Design the pivot pin that joins an actuator's rod to the tilting head of a vacuum glass lifter. It crosses two steel plates, each 8 mm thick with a 20 mm reamed hole and 68 mm apart inside. The rod's eye, 30 mm wide with a 20 mm bore, sits midway, with loose spacers on both sides. The actuator gives up to 18 kN in either direction, and the joint swings through about 110° each time a pane is tipped. A 5 mm thick block is welded on the outside of one plate, with its flat face 12.3 mm from the pin's axis. The pin must neither turn in the plates nor work its way out, must come out for service, and lives in rain. Sixty are needed yearly.

Bending decides the material. Each plate carries 9 kN, 38 mm from the middle, and the eye spreads its load over 30 mm. The moment is 9,000 × (38 − 7.5) = 275 N m, which on a 19.95 mm shank is about 350 MPa. Plain structural steel would be at its yield point, so the pin is toughened 42CrMo4.

It is turned with a flat head of Ø32 × 5 mm, milled to 24 mm across flats. One flat lies 0.3 mm from the welded block, so the pin can't turn and the wear stays in the eye.

The shank ends in a shoulder at 84.5 mm, 0.5 mm beyond the plates. A washer seats on this shoulder, so the M16 × 1.5 castle nut can be tightened without drawing the plates together. A 3 mm relief under the washer lets the thread run out. A 4 mm cross hole takes a split pin through the nut's slots. The shank is ground and zinc plated.

The part in build123d (millimetres):

```python
"""Rod pin."""

from functools import cache
from build123d import *

EDGE = 0.5  # lead-in chamfers
SIDE_PLAY = 0.5  # by which a pin's shoulder stands beyond its fork's plates
CHEEK_GAP = 68
CHEEK_T = 8
MAST_W = 40
HINGE_D = 25
HINGE_THREAD = 20
PIN_D, PIN_THREAD, PIN_PITCH, PIN_HEAD, PIN_HEAD_RIM, PIN_RELIEF, PIN_PLAY = 20, 16, 1.5, 5, 6, 3, 0.05
PIN_FLATS = {PIN_D: 24, HINGE_D: 30}  # across the heads' flats, one of which lies beside the welded block
CASTLE_NUTS = {PIN_THREAD: (24, 13, 7), HINGE_THREAD: (30, 16, 10)}  # DIN 979: flats, height, and height under the slots
CASTLE_SLOT = 4.5
SPLIT_HOLE = 4
PIN_TIP = 2
LUG_T = 8
ON_BASE = (Align.CENTER, Align.CENTER, Align.MIN)
SIDES = (-1, 1)


def rod(d, start, end, mode=Mode.ADD):
    """A cylinder from one point to another."""
    way = Vector(end) - Vector(start)
    with Locations(Plane(start, z_dir=way).location):
        Cylinder(d / 2, way.length, align=ON_BASE, mode=mode)


def slab(width, height, z0, z1, r=0, at=((0, 0),), mode=Mode.ADD):
    """Upright prisms with round corners."""
    with BuildSketch(Plane.XY.offset(z0)) as plan:
        with Locations(*at):
            RectangleRounded(width, height, r) if r else Rectangle(width, height)
    extrude(plan.sketch, z1 - z0, mode=mode)


def turned(*points, mode=Mode.ADD):
    """A profile of (diameter, z) revolved about z."""
    with BuildSketch(Plane.XZ) as profile:
        with BuildLine():
            Polyline(*[(d / 2, z) for d, z in points], close=True)
        make_face()
    revolve(profile.sketch, Axis.Z, mode=mode)


def pin_profile(d, thread, shoulder):
    """A flat-headed pin from its head to its threaded end; its washer seats on the shoulder and spans the thread's relief."""
    head, shank, core, tip = d + 2 * PIN_HEAD_RIM, d - PIN_PLAY, thread - 1.5 * PIN_PITCH, shoulder + PIN_RELIEF + CASTLE_NUTS[thread][1] + PIN_TIP
    return [(head - 2 * EDGE, -PIN_HEAD), (head, EDGE - PIN_HEAD), (head, 0), (shank, 0), (shank, shoulder - EDGE), (shank - 2 * EDGE, shoulder),
            (core, shoulder), (core, shoulder + PIN_RELIEF), (thread, shoulder + PIN_RELIEF), (thread, tip - 1), (thread - 2, tip)]


def split_at(d, thread, shoulder):
    """How far from the head the split pin lies."""
    return shoulder + PIN_RELIEF + CASTLE_NUTS[thread][2] + CASTLE_SLOT / 2


PINS = {  # each shoulder stands clear of its fork, so that the nut doesn't draw the plates together
    "Hinge pin": (HINGE_D, HINGE_THREAD, CHEEK_GAP + 2 * CHEEK_T + SIDE_PLAY), "Rod pin": (PIN_D, PIN_THREAD, CHEEK_GAP + 2 * CHEEK_T + SIDE_PLAY),
    "Anchor pin": (PIN_D, PIN_THREAD, MAST_W + 2 * LUG_T + SIDE_PLAY)}


def pin_of(name):
    profile, flats, z = pin_profile(*PINS[name]), PIN_FLATS[PINS[name][0]], split_at(*PINS[name])
    with BuildPart() as pin:
        turned((0, profile[0][1]), *profile, (0, profile[-1][1]))
        slab(flats, 2 * flats, -PIN_HEAD, 0, at=[(side * flats, 0) for side in SIDES], mode=Mode.SUBTRACT)
        rod(SPLIT_HOLE, (0, -flats, z), (0, flats, z), Mode.SUBTRACT)
    return pin.part


@cache
def make_rod_pin():
    return pin_of("Rod pin")


result = make_rod_pin()
```
